A belt drive and an air joint lie open on the right cheek of a robot's wrist. They need a cover that keeps fingers and carton edges out.

In mm from the joint's axis, forward and up; heights above the cheek's face:
- The cheek's edge: a nose of radius 79 about (8, 0), running back to ±64 at −101 and on to −243.
- M4 threads: (68, ±42), (−226, 44), (−226, −14).
- Belt and pulleys: radius 34 about (0, 0) and (−151, 0), 16 to 31 high.
- Motor plate: 90 × 114 about (−151, 0), 12 high.
- Air elbow on the axis, 58.5 high. Its spout, 18 across, points back to −27 with its centre 48.5 high. The joint turns under it, but the elbow must not turn.
- A 12 mm hose runs from the spout to a window at (−217, −40).
- Sixty a year.

The cover is a deep dome with towers and ribs inside. At sixty a year it is printed in PA12 powder, which needs no tool and allows undercuts.

It follows the cheek's edge at its foot and narrows to a rounded top 64 mm high, so that cartons slide off. The wall is 2.5 mm at the roof and, measured level, at the foot. Low on the nose, where the dome leans in by 40 degrees, that leaves 1.9 mm square to the surface, which PA12 powder still prints soundly. Its inside is 61.5 mm high and clears the air elbow by 3 mm.

Two ribs hang from the roof on either side of the spout. They are 18.5 mm apart for an 18 mm spout, so the elbow can't follow the joint and wind up the hose. They reach down to 44 mm above the cheek, well past the middle of the spout and still clear of the belt.

The screws sit at the bottom of 8.5 mm wells, on a floor 3 mm thick. Short M4 screws then clamp the foot directly and don't squeeze the dome. The cover is painted after printing.

CAD program (CadQuery, mm):

```python
"""Right wrist cover."""

import math
import cadquery as cq

CLEAR = {3: 3.4, 4: 4.5, 5: 5.5, 6: 6.6, 8: 9, 10: 11, 12: 13.5, 16: 17.5, 20: 22}
FORK_RIGHT = 108
FORK_THROAT = -101
RIGHT_CHEEK = (64, FORK_RIGHT, 79, 8)
RIGHT_COVER_ROWS = [(3, *RIGHT_CHEEK[2:], 63, -243, 62, -62, 8), (16, 69, 7, 61, -241, 60, -60, 12), (32, 58, 5, 55, -233, 54, -54, 18), (48, 48, 2, 46, -217, 45, -45, 22), (64, 34, -2, 32, -190, 31, -31, 22)]
COVER_WALL, COVER_LIP = 2.5, 3
RIGHT_COVER_SCREWS = [(-226, 44), (-226, -14)]
COVER_NOSE_SCREW = (80, 32)
SPOUT_D = 18
SPOUT_RIB = (12, 4, 20)
SPOUT_RIB_X = -20


def polar(r, angle, centre=(0, 0)):
    return centre[0] + r * math.cos(math.radians(angle)), centre[1] + r * math.sin(math.radians(angle))


def teardrop(z, r, tail, tail_r, nose=0):
    """A round nose about (nose, 0), with tangents to the first and last corner of its tail."""
    ends = [(u - nose, v) for u, v in (tail[0], tail[-1])]
    touch = [polar(r, math.degrees(math.atan2(v, u) + turn * math.acos(r / math.hypot(u, v))), (nose, 0)) for (u, v), turn in zip(ends, (-1, 1))]
    wire = (
        cq.Workplane("XY", origin=(0, 0, z))
        .polyline([touch[0], *tail, touch[1]])
        .threePointArc((nose + r, 0), touch[0])
        .wire()
        .val()
    )
    return wire.fillet2D(tail_r, sorted(wire.Vertices(), key=lambda v: v.X)[:2])


def pins(spots, d, z0, z1):
    return cq.Workplane("XY", origin=(0, 0, z0)).pushPoints(spots).circle(d / 2).extrude(z1 - z0)


RIGHT_COVER_SPOTS = [polar(COVER_NOSE_SCREW[0], side * COVER_NOSE_SCREW[1]) for side in (-1, 1)] + RIGHT_COVER_SCREWS


def cover_sections(rows, wall=0):
    """Of the outside, or of the room behind a wall that thick."""
    sections = []
    for high, r, nose, half, tail, top, bottom, corner in rows:
        edge = [(FORK_THROAT, half - wall), (tail + wall, top - wall), (tail + wall, bottom + wall), (FORK_THROAT, wall - half)]
        z = high - wall * (high - rows[0][0]) / (rows[-1][0] - rows[0][0])
        sections.append(teardrop(z, r - wall, edge, max(corner - wall, 1), nose))
    return sections


def domed(rows, edge_r, wall=0):
    """A dome with a round edge, on a straight foot."""
    sections = cover_sections(rows, wall)
    foot = cq.Solid.extrudeLinear(sections[0], [], cq.Vector(0, 0, -rows[0][0]))
    return (
        cq.Workplane(obj=cq.Solid.makeLoft(sections, False))
        .faces(">Z")
        .edges()
        .fillet(edge_r - wall)
        .union(cq.Workplane(obj=foot))
    )


def belt_cover(rows, spots, edge_r):
    high = rows[-1][0]
    room = domed(rows, edge_r, COVER_WALL).cut(pins(spots, 13, 0, high))  # screw towers
    return (
        domed(rows, edge_r)
        .cut(room)
        .cut(pins(spots, 8.5, COVER_LIP, high))
        .cut(pins(spots, CLEAR[4], 0, COVER_LIP))
    )


def make_right_wrist_cover():
    high = RIGHT_COVER_ROWS[-1][0]
    rib_y = (SPOUT_D + 0.5 + SPOUT_RIB[1]) / 2
    ribs = (  # they keep the air swivel's elbow from turning
        cq.Workplane("XY", origin=(0, 0, high - SPOUT_RIB[2]))
        .pushPoints([(SPOUT_RIB_X, rib_y), (SPOUT_RIB_X, -rib_y)])
        .rect(*SPOUT_RIB[:2])
        .extrude(SPOUT_RIB[2] - COVER_WALL)
        .edges("|Z")
        .fillet(1)
    )
    return belt_cover(RIGHT_COVER_ROWS, RIGHT_COVER_SPOTS, 12).union(ribs)


result = make_right_wrist_cover()
```
